- Closes the top of a satellite body and carries what sits there.
- Datum: x = 0 is 13 mm behind the rails' rear end; y = 0 is the middle; z = 0 is the rails' outer plane.
- The rails lie at y = ±41.5. Four bulkheads, with tops at z = -4, take M3 screws at x = 17, 88, 150 and 272, y = ±18. An end panel lies at x = 276.
- Feed board: M2 at x = 147, 194, 241, y = ±24; socket beneath at x = 155, y = 0.
- Release board: M2 at x = 26, 58, y = ±14. Beneath it are a 12 mm wide leaf spring, from x = 7, past the plate's rear end, to x = 37, and a socket at x = 47.
- Camera: M2 at x = 175, 182, y = -35; its lead enters at x = 188, in a rubber sleeve 3.5 mm across that is squeezed into its hole.
- Safety-pin socket: M6 at x = 70, y = -8.
- At x = 227 two 6 mm antenna strips dip below z = 0 beyond y = ±37.8.
- Boards lie flat at z = 0.
- Two a year.

All the features are holes and openings in one plane, so the plate is laser-cut from 4 mm 6061 sheet, then drilled, countersunk and tapped. Four millimetres fills the height between bulkheads and rail plane, and gives M2 screws ample thread.

It is 82.6 mm wide, 0.2 mm clear of each rail, and runs from x = 13 to 276.

Boards lie on it, so the eight M3 screws are countersunk flush.

- A slot 16 mm wide, open at the rear end and reaching to x = 53, clears the leaf spring and the release board's socket together. Being open, it lets the spring move over its whole length.
- A slot of 20 × 8 mm round x = 153 clears the feed's socket.
- A notch 8 mm wide in each long edge starts at y = ±37.5, just before the antenna strips dip under the surface.
- The camera's lead has a 3.2 mm hole, and the pin socket screws into an M6 thread.

CAD program (build123d, mm):

```python
"""Top plate."""

from build123d import *

CLEAR = {2: 2.2, 2.5: 2.7, 3: 3.4, 4: 4.5, 5: 5.5}
FLAT_HEAD = 2.24  # ISO 10642: head across, in thread diameters
HUB_LENGTH = 42
BASE_THICK = 3
BOSS_HEIGHT = 5
BASE_FACE = -HUB_LENGTH - BOSS_HEIGHT
BASE_STATION = BASE_FACE - BASE_THICK
FOOT_HEIGHT = 6.5
BODY = 100
RAIL = 8.5
LENGTH = 340.5
HALF, BETWEEN_RAILS = BODY / 2, BODY - 2 * RAIL
RAIL_START, RAIL_END = 13, BASE_STATION - FOOT_HEIGHT + LENGTH
PLATE = 4
DECK = 8
FRONT = RAIL_END - 8  # where the plate ends
PLATE_WIDTH = BETWEEN_RAILS - 0.4
DECK_A, DECK_B = 84, 146
DECKS = (RAIL_START, DECK_A, DECK_B, FRONT - DECK)  # rear faces of the four bulkheads
PLATE_SCREW = 18
PLATE_SCREWS = [(s + DECK / 2, y) for s in DECKS for y in (-PLATE_SCREW, PLATE_SCREW)]
LEAD_HOLE = 3.2
FEED_STATION = 194
FEED_SCREWS = [(FEED_STATION + x, y) for x in (-47, 0, 47) for y in (-24, 24)]
FEED_SOCKET = (155, 0)
FEED_SLOT = (20, 8)
CAMERA_AT = (180, -35)
CAMERA_SCREWS = (-5, 2)
CAMERA_LEAD = 8
PULL_PIN_AT = (70, -8)
PULL_PIN_BUSH = 6
RELEASE_SCREWS = [(s, y) for s in (26, 58) for y in (-14, 14)]
RELEASE_SLOT = (40, 16)
LANE, LANE_WIDTH = 227, 8
PLATE_NOTCH = 37.5


def countersunk(d):
    CounterSinkHole(CLEAR[d] / 2, FLAT_HEAD * d / 2, counter_sink_angle=90)


def lane_notches(start):
    """Where the antenna strips dip into the plate, from so far off its middle."""
    with BuildSketch() as sketch:
        with Locations(*[(LANE, side * (start + HALF / 2)) for side in (-1, 1)]):
            RectangleRounded(LANE_WIDTH, HALF, 1)
    return sketch.sketch


def plate_outline(*windows):
    """The plate's outline, with windows (middle, size)."""
    with BuildSketch() as sketch:
        with Locations((RAIL_START, 0)):
            Rectangle(FRONT - RAIL_START, PLATE_WIDTH, align=(Align.MIN, Align.CENTER))
        for middle, size in windows:
            with Locations(middle):
                RectangleRounded(*size, 2, mode=Mode.SUBTRACT)
        add(lane_notches(PLATE_NOTCH), mode=Mode.SUBTRACT)
    return sketch.sketch


def top_outline():
    return plate_outline(((FEED_SOCKET[0] - 2, FEED_SOCKET[1]), FEED_SLOT), ((RAIL_START, 0), (2 * RELEASE_SLOT[0], RELEASE_SLOT[1])))


CAMERA_HOLES = [(CAMERA_AT[0] + x, CAMERA_AT[1]) for x in CAMERA_SCREWS]
CAMERA_LEAD_AT = (CAMERA_AT[0] + CAMERA_LEAD, CAMERA_AT[1])

with BuildPart() as plate:
    extrude(top_outline(), -PLATE)
    with Locations(*PLATE_SCREWS):
        countersunk(3)
    with Locations(*FEED_SCREWS, *CAMERA_HOLES, *RELEASE_SCREWS):
        Hole(2 / 2)
    with Locations(CAMERA_LEAD_AT):
        Hole(LEAD_HOLE / 2)
    with Locations(PULL_PIN_AT):
        Hole(PULL_PIN_BUSH / 2)

result = plate.part
```
